Design the lever by which a pushrod turns a tail control surface on an unmanned aircraft. Take the hinge axis as datum, with distances aft and down. The surface is a cedar wedge, 16.8 mm thick at 3 mm aft and 2 mm thick at 75 mm aft, symmetrical about the axis. The rod's ball is held by an M3 screw at 1 mm aft and 26.3 mm down, and sits beside the lever, its centre 7 mm from the lever's mid-plane. A stalled servo pushes or pulls the rod with 280 N. The part works outdoors, and its fixing must not rely on threads in soft wood. On the face away from the lever, an aluminium backing plate of 28 × 12 × 1.5 mm lies under the heads of the fixing screws. Each aircraft has three, so 36 are made a year. Two sit on elevators of this section. The third sits on the rudder, which has the same taper but is 4.6 mm thicker, so its ball lies 28.6 mm from the axis.

Cedar holds threads badly, so the screws go right through the surface from its far side and end in the horn. That makes the horn a plate on edge, with a foot that follows the wedge from 14 to 46 mm aft.

Two M3 threads enter the foot 16 mm apart and 11 mm deep. With 280 N about 20 mm below the foot, each screw takes roughly 280 × 20 / 16 = 350 N, which is little for M3. The plate is 6 mm thick, which leaves 1.5 mm of metal on each side of a thread.

The screws stand square to the far face so that their heads seat flat. They therefore enter the foot about 12° off square, and the holes are drilled and tapped in a jig. Under a bare head, 350 N would press the cedar with about 21 MPa and crush it. The backing plate spreads that pull over about 160 mm², at 2.2 MPa.

The rest of the outline tapers to a 5.5 mm radius round the ball's M3 hole. I cut it by laser from 6061-T6 and anodise it.

The model, in build123d:

```python
"""Tail horn."""

import functools
import math
from build123d import *

EDGE_LAND = 1  # half the thickness of a trailing edge
HINGE_GAP = 3
ELEVATOR_CHORD = 75
ELEVATOR_NOSE = 8.4
HORN_T, HORN_FOOT, HORN_SCREWS, HORN_BALL = 6, (14, 46), (22, 38), (1, 19)
CUT = Mode.SUBTRACT
piece = functools.cache


def sin(degrees):
    return math.sin(math.radians(degrees))


def cos(degrees):
    return math.cos(math.radians(degrees))


def rod(at, d, low, high):
    """A cylinder along the z of a place."""
    return Solid.make_cylinder(d / 2, high - low, Plane(at * Pos(0, 0, low)))


def straight(rows, at):
    """The row at this value of its first column, on straight lines between the rows and past their ends."""
    a, b = next((pair for pair in zip(rows, rows[1:]) if at <= pair[1][0]), rows[-2:])
    return tuple(u + (v - u) * (at - a[0]) / (b[0] - a[0]) for u, v in zip(a, b))


def flat(sketch, thickness):
    """Inside a BuildPart: a sheet piece from its sketch."""
    extrude(Pos(0, thickness / 2, 0) * sketch.sketch, thickness, dir=(0, -1, 0))


def holes_at(points, d):
    with Locations(*points):
        Circle(d / 2, mode=CUT)


def elevator_section():
    return [(HINGE_GAP, ELEVATOR_NOSE), (HINGE_GAP, -ELEVATOR_NOSE), (ELEVATOR_CHORD, -EDGE_LAND), (ELEVATOR_CHORD, EDGE_LAND)]


class Wedge:
    """A control surface near its horn, about its hinge: the upper and the lower face as two points (x, z) each."""

    def __init__(self, upper, lower):
        self.upper, self.lower = upper, lower
        self.lean = math.degrees(math.atan2(upper[0][1] - upper[1][1], upper[1][0] - upper[0][0]))

    def under(self, x):
        return straight(self.lower, x)

    def ball(self):
        return HORN_BALL[0], self.under(HORN_FOOT[0])[1] - HORN_BALL[1]

    def screws(self):
        """Places on the upper face, z outward, of the screws that come out at the horn's foot."""
        places = []
        for x in HORN_SCREWS:
            deep = (straight(self.upper, x)[1] - self.under(x)[1]) * cos(self.lean)
            places.append((Pos(x, 0, self.under(x)[1]) * Rot(0, self.lean, 0) * Pos(0, 0, deep), deep))
        return places


TAIL_WEDGE = Wedge(elevator_section()[::3], elevator_section()[1:3])


def horn_holes(wedge):
    """Place (z outward) and depth of the M3 holes in a horn's foot."""
    return [(at * Pos(0, 0, -deep), 11) for at, deep in wedge.screws()]


def horn_outline(wedge):
    front, rear = (Vector(wedge.under(x)) for x in HORN_FOOT)
    with BuildSketch() as outline:
        with BuildLine():
            Polyline(Vector(wedge.ball()) + (-5.5 * cos(35), 5.5 * sin(35)), front + (-1, -4), front, rear, rear + (-2, -17), Vector(wedge.ball()) + (1, -5.4))
            ThreePointArc(Vector(wedge.ball()) + (1, -5.4), Vector(wedge.ball()) + (-5.5 * cos(30), -5.5 * sin(30)), Vector(wedge.ball()) + (-5.5 * cos(35), 5.5 * sin(35)))
        make_face()
    return outline.sketch


def horn(wedge):
    with BuildPart() as part:
        with BuildSketch(Plane.XZ) as outline:
            add(horn_outline(wedge))
            holes_at([wedge.ball()], 3)
        flat(outline, HORN_T)
        add([rod(at, 3, -deep, 2) for at, deep in horn_holes(wedge)], mode=CUT)
    return part.part


@piece
def make_tail_horn():
    return horn(TAIL_WEDGE)


result = make_tail_horn()
```
